At the front of a floor robot this panel holds and covers two cameras and a status light. With x from the middle, y back and z up from the floor, it screws to a moulded tank's face at y=−245 with M5 at x=±129, z=882 and x=±110, z=784, places that stray by 1% with the tank's shrinkage, and fills an opening from z=749 to 917 that is 278 mm wide below and 326 above. Behind it go a depth camera of 94 × 25 × 25 mm at z=837, lenses at x=0 and ±37, on a plate with screws 104 mm apart; a 30 × 20 mm colour camera at z=769; and a 262 × 12 mm light bar at z=903 with its board on screws 196 mm apart at z=890, y=−288. It is wiped down with detergent daily, and 1,500 are made a year.

Many seats at different depths in one visible part call for an injection moulding. ABS gives a clean surface, and walls of 3 mm, some 4 on the slopes round the depth camera, keep it stiff.

The tank's face lies some 60 mm behind the front, so four hollow towers reach back to it. The screws sit at their bottoms, on 3 mm floors, and stay short. Their holes are slots of 8.5 × 6.5 mm, which give an M5 screw 1.75 mm sideways, but its 9.5 mm button head would meet a 12 mm bore after 1.25 mm, and the tank's 1% is 1.3 mm at x=129. So the tower's bore is 12.5 mm wide at the floor, which gives 1.5 mm and leaves a wall of 2 mm.

The depth camera sits in a box that stands 26 mm proud of the flat face. Its lenses thus end in their windows, and the panel's edges don't cut into the view. Two posts behind take its plate. Their roots begin at x=48.7, and outer windows 32 mm wide would reach x=53 and cut away two thirds of them. So these two windows are 19 mm wide; they end at x=46.5, clear of the posts and covered from behind by the camera, which reaches to x=47, and still leave 1.5 mm on each side of the 16 mm lenses.

The lip under the box, at z=805, has a whole wall: nothing lies behind it, so an opening there would let the detergent in to the cameras and their plugs.

All windows and the light's slot open along the mould's pull, and the rim and towers taper that way, so the tool needs no slides for them. The 160 mm half-width leaves 3 mm to the opening.

The part in CadQuery (millimetres):

```python
"""Camera panel."""

import cadquery as cq

FACE_SLOT = (8.5, 6.5)
POCKET_BACK = -245
SMALL_WALL = 3
FACE_R, FACE_Y, FACE_FLAT, FACE_BACK = 330, -322, -306, -268  # the camera panel
FACE = [(136, 751.5, 12), (160, 812, 60), (159, 915, 14)]
FACE_SCREWS, BAR_Z, BAR_SIZE = [(129, 882), (-129, 882), (110, 784), (-110, 784)], 903, (262, 12)
EYE_Z, EYE_Y, LOW_EYE_Z, LOW_EYE_Y = 837, -332, 769, FACE_FLAT + 3
LIGHT_SCREW = 98
LIGHT_Y = -288


def outline(points, grow=0.0):
    """A face in XY through corners (x, y) or (x, y, radius), counter-clockwise, grown outward by grow."""
    corners, radii = [], []
    for a, b, c in zip(points[-1:] + points[:-1], points, points[1:] + points[:1]):
        a, b, c, r = cq.Vector(*a[:2]), cq.Vector(*b[:2]), cq.Vector(*c[:2]), b[2:]
        u, v = (b - a).normalized(), (c - b).normalized()
        corners.append(b + cq.Vector(u.y + v.y, -u.x - v.x, 0) * (grow / (1 + u.dot(v))))
        radii.append(r[0] + grow if r else 0)
    face = cq.Face.makeFromWires(cq.Wire.makePolygon(corners, close=True))
    for corner, radius in zip(corners, radii):
        if radius > 0:
            nearest = min(face.Vertices(), key=lambda vertex: (vertex.Center() - corner).Length)
            face = face.fillet2D(radius, [nearest])
    return face


def both_sides(points):
    """A whole outline from its half on +x."""
    return points + [(-p[0], *p[1:]) for p in reversed(points)]


def slot(width, height, z, r, grow=0.0):
    x, z0, z1 = width / 2, z - height / 2, z + height / 2
    return outline([(-x, z0, r), (x, z0, r), (x, z1, r), (-x, z1, r)], grow)


def taper_y(rear, front, y_rear, y_front):
    wires = [
        face.moved(cq.Location(cq.Plane.named("XZ", (0, y, 0)))).outerWire()
        for face, y in ((rear, y_rear), (front, y_front))
    ]
    return cq.Workplane(obj=cq.Solid.makeLoft(wires, True))


def cones(points, d0, d1, y0, y1):
    """Cones at points (x, z), from d0 across at y0 forward to d1 across at y1."""
    cone = cq.Solid.makeCone(d0 / 2, d1 / 2, y0 - y1)
    return (
        cq.Workplane("XZ", origin=(0, y0, 0))
        .pushPoints(points)
        .eachpoint(lambda loc: cone.moved(loc), True)
    )


def bosses(points, y, length, d=8.5):
    """Drafted screw bosses whose free ends are at y."""
    return cones(points, d, d + length / 50, y, y - length)


def pilots(points, y, depth, d=3.5):
    return cones(points, d, d - depth / 54, y + 0.5, y - depth)


def window(width, height, x, z, y0, y1, r=None):
    return (
        cq.Workplane("XZ", origin=(x, y1, z))
        .rect(width, height)
        .extrude(y1 - y0)
        .edges("|Y")
        .fillet(r or min(width, height) / 2 - 0.5)
    )


def face_form(inset):
    edge = both_sides(FACE)
    cylinder = cq.Workplane("XY", origin=(0, FACE_Y + FACE_R, 700)).circle(FACE_R - inset).extrude(250)
    form = taper_y(outline(edge, -inset), outline(edge, -2.5 - inset), POCKET_BACK + 1, FACE_Y - 10).intersect(cylinder)
    profile = outline([(-400, 700), (FACE_FLAT, 700), (FACE_FLAT, 886), (FACE_Y - 6, 897), (-400, 899)], inset)
    profile = profile.moved(cq.Location(cq.Plane.named("YZ", (-200, 0, 0))))
    flat = cq.Workplane(obj=cq.Solid.extrudeLinear(profile, cq.Vector(400, 0, 0)))
    recess = taper_y(slot(132, 64, 750, 4, inset), slot(144, 72, 750, 4, inset), LOW_EYE_Y + inset, FACE_FLAT - 3 + inset)
    eyes = taper_y(slot(148, 82, 845, 6, -inset), slot(124, 34, EYE_Z, 6, -inset), FACE_FLAT + 4 + inset, EYE_Y + inset)
    lip = taper_y(slot(150, 44, 805, 5, -inset), slot(126, 17, 805, 5, -inset), FACE_FLAT + 4.5 + inset, EYE_Y + 7 + inset)
    return form.cut(flat).cut(recess).union(eyes).union(lip)


camera_posts, POST_Y = [(52, EYE_Z), (-52, EYE_Z)], EYE_Y + SMALL_WALL + 25
lights = [(LIGHT_SCREW, BAR_Z - 13), (-LIGHT_SCREW, BAR_Z - 13)]

front = cq.Workplane("XY").box(400, FACE_BACK + 400, 250, centered=False).translate((-200, -400, 700))
panel = face_form(0).intersect(front).cut(face_form(SMALL_WALL))

within = face_form(1)
panel = (
    panel
    .union(within.intersect(cones(FACE_SCREWS, 16.5, 18.5, POCKET_BACK, POCKET_BACK - 70)))
    .union(bosses(camera_posts, POST_Y, 26.5, 6))
    .union(within.intersect(bosses(lights, LIGHT_Y, 30, 6)))
)

panel = (
    panel
    .cut(pilots(camera_posts, POST_Y, 24, 2.4))
    .cut(pilots(lights, LIGHT_Y, 12, 2.4))
    .cut(cones(FACE_SCREWS, 12.5, 14, POCKET_BACK - 3, POCKET_BACK - 70))  # the screws' heads need 1.3 sideways
)
for x, z in FACE_SCREWS:
    panel = panel.cut(window(*FACE_SLOT, x, z, POCKET_BACK - 5, POCKET_BACK + 1))

windows = [(19, 23, 37, 9), (19, 23, -37, 9), (13, 13, 0, 6)]  # the outer ones end short of the posts
for width, height, x, r in windows:
    panel = panel.cut(window(width, height, x, EYE_Z, EYE_Y - 1, EYE_Y + SMALL_WALL + 0.1, r))
panel = panel.cut(window(26, 16, 0, LOW_EYE_Z, LOW_EYE_Y - 1, LOW_EYE_Y + 4))
panel = panel.cut(window(*BAR_SIZE, 0, BAR_Z, -340, -280))

result = panel
```
